Please take on the short swinging link behind a jack's pump handle. Its foot turns on a lug 13.2 mm wide; its head turns between the cheeks of the handle socket, 21 mm apart. Both pins are 6 mm and stand 17 mm apart. It lets the plunger move straight, and is pulled with up to 4.8 kN.

It must also stop the handle at the top of its stroke. The socket is a channel with 6 mm inside bends, and its web's inner face is 20.5 mm from the head pin. Its square end lies 5 mm beyond that pin. At the stop this end points back past the foot pin, 23 degrees off the line between the pins.

The lug reaches 6.5 mm from the foot pin toward the link's closed side. Oil and dust are normal. 100,000 a year.

Two cheeks joined by a web make one folded piece that straddles the lug and fits inside the socket. It is 3 mm S355, 20 mm wide outside and 14 mm inside, which leaves 0.4 mm a side at the lug and 0.5 mm at the socket. It is tumbled and powder coated.

Each cheek carries 2.4 kN. Counting only 8.2 x 3 mm of steel beside a 6.2 mm hole, the pull is about 97 MPa. The pins bear at about 133 MPa.

The web's outer face stands 25 mm from the pin line, well clear of the lug. That height also lets the cheeks reach the socket's bends. Their edges there are cut 23 degrees off square, so the socket's end meets them flat at the top of the stroke and the link needs no separate stop.

The model, in OpenSCAD:

```openscad
/* Rocker. */

$fn = 96;

PUNCHED = 0.2;
PUMP_X = 25;
PUMP_Z = 61;
PUMP_RISE = 11.5;
FOOT = [50, 41];
ROCKER = 17;
ROCKER_W = 20;
ROCKER_T = 3;
ROCKER_BACK = 25;
ROCKER_EYE = 7.2;
ROCKER_PIN = 6;
SOCKET_END = 29.5;
SOCKET_PIN = [24.5, 9];

function polar(start, length, angle) = start + length * [cos(angle), sin(angle)];

function heading(a, b) = atan2(b[1] - a[1], b[0] - a[0]);

// Of the rocker and of the socket, with the plunger's pin at height z.
function pump_angles(z) =
    let (
        pin = [PUMP_X, z],
        span = norm(pin - FOOT),
        reach = norm(SOCKET_PIN),
        rocker = heading(FOOT, pin) - acos((span^2 + ROCKER^2 - reach^2) / (2 * span * ROCKER))
    )
    [rocker, heading(pin, polar(FOOT, ROCKER, rocker)) - heading([0, 0], SOCKET_PIN)];

// Points of the arc that rounds corner p, on the way from a to b.
function rounded(a, p, b, r) =
    let (
        u = (a - p) / norm(a - p),
        v = (b - p) / norm(b - p),
        half = acos(u * v) / 2,
        centre = p + (u + v) / norm(u + v) * r / sin(half),
        from = heading(centre, p + u * r / tan(half)),
        sweep = sign(cross(-u, v)) * (180 - 2 * half),
        steps = ceil($fn * abs(sweep) / 360)
    )
    [for (i = [0:steps]) polar(centre, r, from + sweep * i / steps)];

function xz(corner) = [corner[0], corner[1]];

// A polygon, extruded by width to both sides; a third number rounds its corner.
module outline(width, corners) {
    n = len(corners);
    points = [
        for (i = [0:n - 1])
            each len(corners[i]) > 2
                ? rounded(xz(corners[(i + n - 1) % n]), xz(corners[i]), xz(corners[(i + 1) % n]), corners[i][2])
                : [corners[i]]
    ];
    rotate([90, 0, 0])
        linear_extrude(height = 2 * width, center = true)
            polygon(points);
}

// A block's section, 100 high, with its upper corners rounded.
module block(width, top, radius) {
    hull() {
        for (s = [-1, 1])
            translate([s * (width / 2 - radius), top - radius])
                circle(r = radius);
        translate([-width / 2, top - 100])
            square([width, 1]);
    }
}

// Sheet folded to a U along x with its web on top, cut to the side outline, its child; holes are [x, z, d].
module channel(width, top, t, radius, holes) {
    difference() {
        intersection() {
            rotate([90, 0, 90])
                linear_extrude(height = 500, center = true)
                    difference() {
                        block(width, top, radius + t);
                        block(width - 2 * t, top - t, radius);
                    }
            children();
        }
        for (h = holes)
            translate([h[0], 0, h[1]])
                rotate([90, 0, 0])
                    cylinder(d = h[2], h = 2 * width, center = true);
    }
}

angles = pump_angles(PUMP_Z + PUMP_RISE);
turn = angles[0] - angles[1];
bend = ROCKER_BACK - 2 * ROCKER_T;
end = polar([ROCKER, 0], SOCKET_END - SOCKET_PIN[0], turn);
stop = [for (z = [ROCKER_EYE + 5, bend]) [end[0] - (z - end[1]) * tan(turn), z]];  // the edge that the socket's end meets as the lever rises
side = [
    [0, ROCKER_BACK],
    [0, bend],
    [-ROCKER_EYE, 5, 5],
    [-ROCKER_EYE, -ROCKER_EYE, 7],
    [ROCKER + ROCKER_EYE, -ROCKER_EYE, 7],
    [ROCKER + ROCKER_EYE, ROCKER_EYE + 5],
    each stop,
    [stop[1][0], ROCKER_BACK]
];

channel(ROCKER_W, ROCKER_BACK, ROCKER_T, ROCKER_T, [for (x = [0, ROCKER]) [x, 0, ROCKER_PIN + PUNCHED]])
    outline(ROCKER_W, side);
```
